When a walking robot sits down or grounds on a rock, the lower edge of its front keel should land on something replaceable that slides. The keel is 16 mm thick and has an M4 thread, 8.5 mm deep, in its lower edge at each of two places, one of them a lug only 28 mm long; at the other, force sensors 65 mm across stand from 15 mm either side of the centre plane, with their centres 48 mm above the edge, and must stay clear. Allow for the whole weight, 290 N, on a single piece, on sharp, gritty stone. Two are needed a year, the same for both places.

Sharp stone will wear this piece, so it should be cheap to replace and slide well. I print it in PA12 as a shoe that straddles the keel.

It is 44 mm long and 36 mm wide, with 12 mm of nylon under the keel's edge. Only the lowest 3 mm of that may wear away, because the screw's head comes next. Under the lug, 290 N over the 16 × 28 mm contact is only 0.65 MPa.

Two cheeks, 9.7 mm thick and 12 mm high, grip the keel with 0.3 mm of play a side. They take sideways knocks and stop the shoe from turning on its single screw. The sensors' rims begin 15.5 mm above the edge, so 3.5 mm stays free.

The M4 head sits in an 8 mm hole, 3 mm above the sole when new, so rock doesn't reach it at once. Change the shoe before those 3 mm are gone, or stone will grind away the head's socket and the screw will be hard to get out. The lower edges and upright corners are rounded to 7 mm so that they ride over stones.

The part in OpenSCAD (millimetres):

```openscad
// Skid. A shoe under the keel, whose lower edge lies at z = 0.

$fn = 96;

CLEAR = 4.5;  // M4
KEEL_T = 16;
SKID = [44, 36, 24];
length = SKID[0];
width = SKID[1];
height = SKID[2];
corner_r = 7;
head_d = 8;
floor_t = 5;  // between the keel and the screw's head
eps = 0.01;

// An upright post with a rounded foot.
module post(r) {
    rotate_extrude()
        polygon([
            for (a = [-90 : 3.75 : 0]) [r * cos(a), r - height / 2 + r * sin(a)],
            [r, height / 2],
            [0, height / 2]
        ]);
}

module body() {
    hull()
        for (x = [-1, 1], y = [-1, 1])
            translate([x * (length / 2 - corner_r), y * (width / 2 - corner_r), 0])
                post(corner_r);
}

module block(x0, x1, y0, y1, z0, z1) {
    translate([x0, y0, z0])
        cube([x1 - x0, y1 - y0, z1 - z0]);
}

difference() {
    body();
    block(-length, length, -KEEL_T / 2 - 0.3, KEEL_T / 2 + 0.3, 0, height);
    translate([0, 0, -height / 2 - eps])
        cylinder(d = head_d, h = height / 2 - floor_t + eps);
    translate([0, 0, -floor_t - eps])
        cylinder(d = CLEAR, h = floor_t + 2 * eps);
}
```
